- Guides an air-driven piston in its chamber and keeps metal off metal.
- Chamber: aluminium, honed and hard anodised, bore 160 mm.
- Seat on the piston: 145.95 mm in diameter and 57 mm long, between a 156 mm shoulder above and a lip below, 147.4 mm across and 3 mm long. It must go on over the lip.
- A loose 25 mm cross pin, 143 mm long, lies in the seat and must not wander out.
- Motion: 295 mm stroke at 0.07 m/s, 100,000 strokes a year.
- Side force 0.6 kN; temperature may rise by 30 K.
- 40 a year.

Acetal slides well on anodised aluminium with a little silicone grease, and the load is light: 0.6 kN over 160 × 56.5 mm is 0.07 N/mm².

Heat matters more than load. A closed acetal ring would grow by about 0.5 mm across in a 30 K rise, and the guide has only 0.2 mm of play at 159.8 mm outside. So the ring is slit by 4 mm. The same rise then uses 1.6 mm of the slit, and the ring doesn't jam.

The slit also solves the fitting. The ring has a bore of 146 mm, springs open over the 147.4 mm lip and snaps into the seat, with no screws near the chamber's wall. At 56.5 mm it fills the seat but for 0.5 mm, and so covers both ends of the cross pin.

It is turned from tube in one chucking, which keeps bore and outside concentric, then parted off, faced and slit. Outer edges have a 1 mm chamfer, and so has the bore's upper edge, which goes over the lip first.

The part in FreeCAD (millimetres):

```python
"""Piston guide. Slit, it springs over the piston's lip and has room to grow when warm. It runs in silicone grease, and shuts the wrist pin in."""

import FreeCAD as App
import Part
from FreeCAD import Vector

EDGE = 0.5
SKIRT_D = 146
GUIDE_D = 159.8
GUIDE_L = 56.5
GUIDE_SLIT = 4


def half_section(*points, edge=EDGE):
    """A turned piece's section from (diameter, z) or (diameter, z, chamfer), up the outside and down the bore. Square outer corners are chamfered."""
    ring, outline = [Vector(p[0] / 2, 0, p[1]) for p in points], []
    for k, here in enumerate(ring):
        come, go = (here - ring[k - 1]).normalize(), (ring[(k + 1) % len(ring)] - here).normalize()
        size = points[k][2] if len(points[k]) > 2 else edge * (here.x > 0 and come.cross(go).y < -0.99)
        outline += [here - come * size, here + go * size] if size else [here]
    return Part.Face(Part.makePolygon(outline + outline[:1]))


section = half_section((SKIRT_D, 0, 0), (GUIDE_D, 0), (GUIDE_D, GUIDE_L), (SKIRT_D, GUIDE_L), edge=1)
guide = section.revolve(Vector(0, 0, 0), Vector(0, 0, 1), 360)
guide = guide.cut(Part.makeBox(GUIDE_D, GUIDE_SLIT, GUIDE_L, Vector(0, -GUIDE_SLIT / 2, 0)))

result = guide.removeSplitter()
Part.show(result)
```
